- Turns a gripper's crank from a worm.
- Datum: the crank's pivot, with the finger about two thirds open. The worm lies toward -x, its axis parallel to y at x = -35.
- Worm: steel, one start, right-handed, module 0.7, pitch radius 6.97, lead angle 2.88°, greased.
- Ratio 80 to 1. The part turns 28.4° one way and 18.2° the other from the datum position.
- Crank: slot 5.1 mm wide, open to 15 mm from the pivot. A Ø5.5 bush passes through both at the pivot, and a Ø3 pin 11 mm out, at 70° from +x.
- Stop: a fixed Ø3 pin at x = -7.3, y = 12.6 must meet the part at the end of the 18.2° turn.
- Load: 2.1 N m, which is 75 N at the teeth.
- 600 a year.

Sliding contact with a steel worm calls for bronze, so this is phosphor bronze. A full wheel of 80 teeth would be 57 mm across and could not enter the crank's slot, which ends 15 mm from the pivot. The crank also turns less than 47°. I therefore mill a fan and hob teeth only on its arc.

The arc carries 15 teeth over 67.5°. At the longer end of travel, 28.4° from the middle, the worm still meets it 5.4° inside the last tooth gap. The pitch radius is 28.04 mm, which with the worm's 6.97 gives the 35 mm centre distance. The gaps are cut 0.12 mm wide of size for backlash.

At 5 mm thick the fan fits the crank's slot with 0.1 mm to spare. A tail behind the pivot takes the Ø3 pin, and both holes are reamed. One flank is cut as a straight face out to 20 mm, and that face meets the stop pin.

CAD program (build123d, mm):

```python
"""Sector."""

import math
from types import SimpleNamespace as Sizes
from build123d import *

def polar(r, angle):
    return r * math.cos(math.radians(angle)), r * math.sin(math.radians(angle))


CRANK_ANGLE = 20
EYE_R = 5
BUSH_D = 5.5
WORM_MODULE, SECTOR_TEETH, SECTOR_T, SECTOR_CUT, SECTOR_PIN, BACKLASH = 0.7, 80, 5, 15, 11, 0.12
HELIX = 2.88  # one start, in lithium grease: it locks itself from a friction of 0.05 on, and keeps the grip without power
STOP_FACE_END = 20
SECTOR_SPREAD = 180 * SECTOR_CUT / SECTOR_TEETH
SECTOR_SHIFT = 180 / SECTOR_TEETH  # half a tooth pitch: the stop flank lies this far outside the last gap
AXIAL_MODULE = WORM_MODULE / math.cos(math.radians(HELIX))
SECTOR_R = AXIAL_MODULE * SECTOR_TEETH / 2


def chamfered(corners):
    """A turned profile (r, z); a third number chamfers that corner."""
    out = []
    for k, (r, z, *size) in enumerate(corners):
        for other in (corners[k - 1], corners[(k + 1) % len(corners)]) if size else ():
            share = size[0] / math.dist((r, z), other[:2])
            out.append((r + (other[0] - r) * share, z + (other[1] - z) * share))
        if not size:
            out.append((r, z))
    return list(dict.fromkeys(out))


def section(corners):
    return Face(Wire.make_polygon([(r, 0, z) for r, z in chamfered(corners)]))


def turned(corners):
    return Solid.revolve(section(corners), 360, Axis.Z)


def plain(places, d, depth, sink=0, ream=False, blind=False):
    """Holes that enter against the z of their places."""
    return [Sizes(place=p, d=d, depth=depth, sink=sink, ream=ream, blind=blind, tap=0, thread=0) for p in places]


def drilled(holes):
    """What the holes take away."""
    tools = []
    for h in holes:
        r, end = h.d / 2, -h.depth - (0 if h.blind else 0.4)
        if h.tap:
            wall = [(h.tap / 2, 0.2), (h.tap / 2, -h.thread), (r, -h.thread), (r, end)] if h.blind else [(h.tap / 2, 0.2), (h.tap / 2, end)]
        else:
            wall = [(h.sink / 2 + 0.2, 0.2), (r, r - h.sink / 2), (r, end)] if h.sink else [(r, 0.2), (r, end)]
        point = 0.6 * r if h.blind and not h.ream else 0
        tools.append(h.place * turned([(0, 0.2), *wall, (0, end - point)]))
    return tools


def hull(r0, centre, r1):
    """The outline round two circles, the first about the origin."""
    way, spread = math.degrees(math.atan2(centre[1], centre[0])), math.degrees(math.acos((r0 - r1) / math.hypot(*centre)))
    a, b, c = (Vector(*polar(r0, way + t)) for t in (spread, 180, -spread))
    d, e, f = (Vector(*centre) + Vector(*polar(r1, way + t)) for t in (-spread, 0, spread))
    return Face(Wire([Edge.make_three_point_arc(a, b, c), Edge.make_line(c, d), Edge.make_three_point_arc(d, e, f), Edge.make_line(f, a)]))


def sector_tail(shift):
    return polar(SECTOR_PIN, 90 - CRANK_ANGLE + shift)


def sector_outline(shift):
    """A fan toward the worm at -x, and a tail that is pinned in the crank."""
    tip, spread, flank = SECTOR_R + WORM_MODULE, SECTOR_SPREAD, 180 - SECTOR_SPREAD - SECTOR_SHIFT + shift
    with BuildSketch() as outline:
        with BuildLine():
            ThreePointArc(polar(tip, 180 - spread), (-tip, 0), polar(tip, 180 + spread))
            Polyline(polar(tip, 180 + spread), (0, -3), (0, 0), polar(STOP_FACE_END, flank), polar(tip, 180 - spread))
        make_face()
        add(hull(EYE_R, sector_tail(shift), 3.5))
        fillet([v for v in outline.vertices() if -EYE_R < v.X < -1 and 2 < abs(v.Y) < 6], 2.5)
    return outline.sketch


def sector_holes(shift):
    return plain([Pos(0, 0, SECTOR_T / 2)], BUSH_D, SECTOR_T, ream=True) + plain([Pos(*sector_tail(shift), SECTOR_T / 2)], 3, SECTOR_T, ream=True)


def tooth_gap(z):
    """One involute gap about the x axis, at height z of the helix."""
    pressure = math.atan(math.tan(math.radians(20)) / math.cos(math.radians(HELIX)))
    base, twist = SECTOR_R * math.cos(pressure), math.degrees(z * math.tan(math.radians(HELIX)) / SECTOR_R)
    flanks = []
    for side in (1, -1):
        points = []
        for r in (SECTOR_R - 1.25 * WORM_MODULE, SECTOR_R, SECTOR_R + 1.2 * WORM_MODULE):
            roll = math.acos(base / r)
            half = (math.pi * WORM_MODULE / 2 + BACKLASH) / (2 * SECTOR_R) + math.tan(roll) - roll - math.tan(pressure) + pressure
            points.append((*polar(r, twist + side * math.degrees(half)), z))
        flanks.append(points[::side])
    a, b = flanks
    return Wire([Edge.make_three_point_arc(*a), Edge.make_line(a[2], b[0]), Edge.make_three_point_arc(*b), Edge.make_line(b[2], a[0])])


shift = 0

gap = Solid.make_loft([tooth_gap(z) for z in (-SECTOR_T, 0, SECTOR_T)])
with BuildPart() as sector:
    extrude(sector_outline(shift), SECTOR_T / 2, both=True)
    add([Rot(0, 0, 180 + (k - SECTOR_CUT / 2) * 360 / SECTOR_TEETH) * gap for k in range(SECTOR_CUT + 1)], mode=Mode.SUBTRACT)
    add(drilled(sector_holes(shift)), mode=Mode.SUBTRACT)

result = sector.part
```
